The cleaning roller of a robot vacuum is driven by this gear and its shaft, at 1,300 rpm with 0.08 N m, 0.2 at peak.

Distances run along the shaft from the inner face of the gear case's lid, in mm:
- Lid: a plain seat, 6.2 in diameter and 2.4 deep, for the shaft's rear end.
- Driving pinion: acetal, 20 teeth, module 0.8, 20 degrees, shifted out 0.3, from 0.15 to 4.05, axis 20 away. It is one piece with a larger wheel, 29.2 across, from 4.05 to 7.45.
- Opposite case wall: its inner face is at 7.6.
- Bronze bush: bore 8, from 7.6 to 13.6. The case's neck ends at 14.8.
- Roller: a square socket, 5.9 across, with its mouth at 16.3 and its bottom at 21.95. The mouth is flared to 6.5, and narrows to 5.9 over the first 0.75.

The owner takes the roller out by tilting it 8 degrees, so the socket must slip off freely. Greased, with fine dust about. One per robot, 200,000 a year.

The centre distance gives 20 × 2 / 0.8 - 20 = 30 teeth, shifted in 0.3. I mould gear and shaft together in nylon, which wears better against an acetal pinion than acetal on acetal.

The shaft runs at both ends: a 6 mm stub, 1.9 long, in the lid, and a journal in the bush, which falls from 7.92 to 7.8 with its draft. A shoulder ends 0.15 short of the case wall and sets the end play.

The square is 5.4 across, so it has 0.5 of play in the socket for the tilt. Its last 0.7 is tapered to find the mouth. It bears over 3.4. In torsion the peak gives 200 N mm / (0.208 × 5.4³) = 6 MPa.

A 3.6 bore from the stub's end to just short of the square keeps the journal's wall near 2, against sink marks and a bent shaft. The square itself stays solid for strength, as the slimmest part of the shaft. At 5.4 it is also the moulding's thickest wall, so its flats will sink a little, which the loose socket allows. The wheel's web is recessed by 1.2.

CAD program (CadQuery, mm):

```python
"""Roller gear. Its square bears in the roller's socket over a length of 3.4.
Z = 0 is the wheel's rear face, 0.15 from the inner face of the case's lid, and Z runs toward the roller."""

from math import acos, cos, degrees, pi, radians, sin, tan
import cadquery as cq

DRAFT = 0.6  # walls up to 3 high need no draft
ORIGIN = (0, 0)
COARSE = 0.8
SHIFT = 0.3
BACKLASH = 0.18
FACE = 3.4
GEAR_LENGTH = 7.3
JOURNAL = 8
HEX_START = 14.8
STUB = 6
ROLLER_STUB = 1.9  # slower gears suit a stub of 1.1; this one runs greased
SQUARE = 5.4
SQUARE_END = 21
WHEEL = 30


def toward(start, length, angle):
    """The point that lies length from start, at angle degrees from +X."""
    return (start[0] + length * cos(radians(angle)), start[1] + length * sin(radians(angle)))


def teeth(count, module, shift):
    """A spur gear's outline, 20 degrees, with a tooth on +X."""
    pitch = module * count / 2
    base, tip, root = pitch * cos(radians(20)), pitch + module * (1 + shift), pitch - module * (1.25 - shift)
    involute = lambda r: tan(acos(base / r)) - acos(base / r)
    thick = module * (pi / 2 + 2 * shift * tan(radians(20)) - BACKLASH / 2)
    half = lambda r: degrees(thick / (2 * pitch) + involute(pitch) - involute(max(r, base)))
    middle = (max(root, base) + tip) / 2
    outline = cq.Workplane("XY").moveTo(*toward(ORIGIN, root, -half(root)))
    for k in range(count):
        a = k * 360 / count
        if k:
            outline = outline.lineTo(*toward(ORIGIN, root, a - half(root)))
        outline = (
            outline.threePointArc(toward(ORIGIN, middle, a - half(middle)), toward(ORIGIN, tip, a - half(tip)))
            .lineTo(*toward(ORIGIN, tip, a + half(tip)))
            .threePointArc(toward(ORIGIN, middle, a + half(middle)), toward(ORIGIN, root, a + half(root)))
        )
    return outline.close()


def level(z):
    return cq.Workplane("XY", origin=(0, 0, z))


tip_radius = COARSE * (WHEEL / 2 + 1 - SHIFT)

# The last gear, with its hollow shaft.
recess = level(0).circle(tip_radius - 4).circle(4.7).extrude(FACE - 2.2)
bore = level(-ROLLER_STUB).circle(3.6 / 2).extrude(HEX_START - 0.5 + ROLLER_STUB, taper=DRAFT)

result = (
    teeth(WHEEL, COARSE, -SHIFT)
    .extrude(FACE)
    .cut(recess)
    .union(level(-ROLLER_STUB).circle(STUB / 2).extrude(ROLLER_STUB))
    .union(level(FACE).circle(4.7).extrude(GEAR_LENGTH - FACE, taper=DRAFT))
    .union(level(GEAR_LENGTH).circle(JOURNAL / 2 - 0.04).extrude(HEX_START - GEAR_LENGTH, taper=DRAFT))
    .cut(bore)
    .union(level(HEX_START).rect(SQUARE, SQUARE).extrude(SQUARE_END - 0.7 - HEX_START, taper=DRAFT))
    .union(level(SQUARE_END - 0.7).rect(SQUARE - 0.12, SQUARE - 0.12).extrude(0.7, taper=30))
)
```
